- Carries the electronics of a self-driving seat, above its batteries. Datum: the middle of the front bearer.
- Two cross bearers, 25 mm wide, lie 355 mm apart. Each has M6 threads 85 mm to each side.
- Lengthwise, the tray must fit between frame posts whose faces are 12.5 mm outside the bearers' centrelines.
- Units with M4 threads underneath, by distance behind the datum: computer at 72.5 mm (holes 120 × 70), motor driver at 290.5 mm (100 × 60); converter and modem at 26.5 mm, 138 mm to each side (two holes, 34 mm apart across).
- A circuit board at 190.5 mm stands on M3 spacers, 130 × 74 mm apart.
- Cables run along both sides and must be tied down.
- The units give off up to 90 W; a fan blows from above.
- It is wired and tested on the bench, then slid in from the side, over a drive wheel whose top is 25 mm higher than the bearers'. 60 a year.

Bench testing calls for one plate that carries every unit, and 90 W calls for one that spreads heat. I choose 3 mm aluminium, laser-cut and left bare, so that no coating lies between the units and the metal. It weighs about 1 kg.

The plate stays flat, with no edges turned down to meet the bearers. It slides in sideways 32 mm above its seat, clear of the drive wheel, and is then lowered. It is 340 mm wide and 376 mm long, 2 mm short of the posts at each end, with 8 mm corner radii.

Four 7 mm holes meet the bearers' M6 threads with some play for the welded frame. Twelve 4.5 mm holes take the units' screws from below, and four 3.4 mm holes the board's spacers.

Pairs of 8 × 3 mm slots leave 14 bridges along the cable routes. A cable tie loops round each bridge, so the tray needs no separate clips.

The part in CadQuery (millimetres):

```python
"""Electronics tray. Origin: on its top face, on the middle line, 262.5 mm behind the middle of the front bearer; x runs to the left, y to the rear."""

import cadquery as cq

SIDES = (1, -1)  # left, right
CLEAR = {3: 3.4, 4: 4.5, 5: 5.5, 6: 6.6, 8: 9}  # ISO 273 medium
AXLE_Y = 120
HEAVY, LIGHT = (30, 2.5, 4), (25, 2, 3)
TUBE, SLIM = HEAVY[0], LIGHT[0]
FRONT_POST_Y = -290
ELECTRONICS_HALF, ELECTRONICS_T, BEARER_SCREW_X = 170, 3, 85
BEARERS_Y = (FRONT_POST_Y + (TUBE + SLIM) / 2, AXLE_Y - (TUBE + SLIM) / 2)
BOARD_Y = -72
BOARD_SCREWS = (130, 74)
UNITS = {  # centre, size, pitch of the M4 holes underneath
    "computer": ((0, -190), (150, 100, 50), (120, 70)),
    "driver": ((0, 28), (120, 80, 32), (100, 60)),
    "converter": ((138, -236), (50, 70, 24), (34, 0)),
    "modem": ((-138, -236), (50, 70, 22), (34, 0)),
}
TRAY_TIES = {"front": (92, -125), "middle": (98, -20), "rear": (76, 72), "camera": (126, -95), "hoop": (146, -10), "fore": (143, -120), "motor": (160, -85)}  # bridges, on each side


def grid(dx, dy, centre=(0, 0)):
    """The corners of a screw pattern; two places if one pitch is 0."""
    return sorted({(centre[0] + i * dx / 2, centre[1] + j * dy / 2) for i in SIDES for j in SIDES})


UNIT_SCREWS = [p for centre, _, pitch in UNITS.values() for p in grid(*pitch, centre)]
TIE_SLOTS = [(s * x + gap, y) for s in SIDES for x, y in TRAY_TIES.values() for gap in (-4.5, 4.5)]

tray = (
    cq.Workplane("XY")
    .moveTo(0, sum(BEARERS_Y) / 2)
    .rect(2 * ELECTRONICS_HALF, BEARERS_Y[1] - BEARERS_Y[0] + SLIM - 4)
    .extrude(-ELECTRONICS_T)
    .edges("|Z")
    .fillet(8)
)
for places, d in (([(s * BEARER_SCREW_X, y) for s in SIDES for y in BEARERS_Y], 7), (UNIT_SCREWS, CLEAR[4]), (grid(*BOARD_SCREWS, (0, BOARD_Y)), CLEAR[3])):
    tray = tray.pushPoints(places).hole(d)
tray = tray.pushPoints(TIE_SLOTS).slot2D(8, 3, 90).cutBlind(-ELECTRONICS_T)

result = tray
```
